A drone's power module takes 400 V from a cable. Your part closes off everything at that voltage from below, against rain and fingers. Datum: the middle of the heat sink's underside; x aft, z up.

The heat sink's plate is 94 x 60 mm with 3 mm corners, and has screw positions at x = -31, 7 and 40, y = ±26.3, for M3. Converter and circuit board hang under it, within 82 x 40 mm and down to z = -11.1. A foam gasket 2 mm thick follows the plate's edge inside the screws, and seals when squeezed by 30%.

The cable's socket enters from the -y side at x = 20, z = -7.6. It has an M10 barrel and a 14 mm flange with its own gasket. The drone stands with the plate 30 mm above its landing surface. Every gram flies. 200 a year.

This is a tray with the heat sink as its lid. I sinter it from PA12, which is light, insulates and needs no mould, and paint it, because raw sintered nylon is porous and would let water through.

The floor is 1.4 mm thick and the walls 2.5 mm, the width of the gasket's seat. At 16 mm deep it leaves 3.5 mm under the converter's pins, and 14 mm to the landing surface.

The squeeze must not depend on how hard someone turns a screw. Six posts of 6 mm reach right up to the plate, while the rim stops 1.4 mm below it: that is 70% of the foam's 2 mm. The rim widens round each post, so the gasket can pass inside the screws and their 3.3 mm holes stay outside the seal.

The socket gets a 10.3 mm hole and a 14.5 mm boss, 2 mm proud, as a flat face for its gasket. A small raised ring on the same wall is the seat of a vent. Without one the tray could not breathe: when the air inside cools from 50 to 20 °C its pressure would fall by 30/323, about 9 kPa, which pulls at the seals like 0.9 m of water and can draw rain in to the 400 V. So a 2 mm hole runs through the ring's middle, 8 mm deep from the wall's face because a post's widening lies behind it. After painting, with the hole clear of powder and paint, a 7 mm stick-on vent membrane goes over it, which passes air and holds back water.

The model, in CadQuery:

```python
"""Module base. The sealed tray round converter, board and socket: all that is at 400 V. Its origin is on the heat sink's underside."""

import cadquery as cq

SIDES = (-1, 1)
SKIN = 1.4
MODULE_Y = 30
MODULE_FLOOR = -46
MODULE_SOCKET = (74, -37.6)
MODULE_SINK_X, MODULE_SINK_Z, MODULE_SINK_SIZE = 54, -30, (94, 60, 3)  # the heat sink's plate is the lid of the sealed base; its middle's x and its underside's z are measured from the drone's own datum, as are the floor and the socket above
MODULE_SCREWS, MODULE_POST, MODULE_LEDGE = [(x, side * 26.3) for x in (-31, 7, 40) for side in SIDES], 6, 11  # from the heat sink's middle
MODULE_BASE_WALL = 2.5
MODULE_GASKET_GAP = 1.4


def block(length, width, zs, r):
    return (
        cq.Workplane("XY", origin=(0, 0, zs[0]))
        .box(length, width, zs[1] - zs[0], centered=(True, True, False))
        .edges("|Z")
        .fillet(r)
    )


def rounds(points, d, zs):
    """Round bosses, or holes, upright at each point."""
    return cq.Workplane("XY", origin=(0, 0, zs[0])).pushPoints(points).circle(d / 2).extrude(zs[1] - zs[0])


def module_rim(zs):
    """A band round the heat sink's outline that widens at each screw."""
    length, width, _ = MODULE_SINK_SIZE
    inside = block(length - 2 * MODULE_BASE_WALL, width - 2 * MODULE_BASE_WALL, zs, 1)
    inside = inside.cut(rounds(MODULE_SCREWS, MODULE_LEDGE, zs))
    return block(length, width, zs, 3).cut(inside)


(length, width, _), bottom = MODULE_SINK_SIZE, MODULE_FLOOR - MODULE_SINK_Z
socket = (MODULE_SOCKET[0] - MODULE_SINK_X, -MODULE_Y, MODULE_SOCKET[1] - MODULE_SINK_Z)
vent = cq.Workplane("XZ", origin=(-26, -MODULE_Y, -6))

base = (
    module_rim((bottom, -MODULE_GASKET_GAP))
    .union(block(length, width, (bottom, bottom + SKIN), 3))
    .union(rounds(MODULE_SCREWS, MODULE_POST, (bottom, 0)))
    .cut(rounds(MODULE_SCREWS, 3.3, (bottom, 0)))
    .union(vent.circle(7 / 2).circle(4 / 2).extrude(0.6))  # seat of the stick-on vent membrane
    .cut(cq.Workplane("XZ", origin=(-26, -MODULE_Y, -6)).circle(2 / 2).extrude(-8))  # the vent, through wall and post's widening
    .union(cq.Workplane("XZ", origin=socket).circle(14.5 / 2).extrude(2))
    .cut(cq.Workplane("XZ", origin=socket).workplane(offset=2).circle(10.3 / 2).extrude(-(2 + MODULE_BASE_WALL)))
)

result = base
```
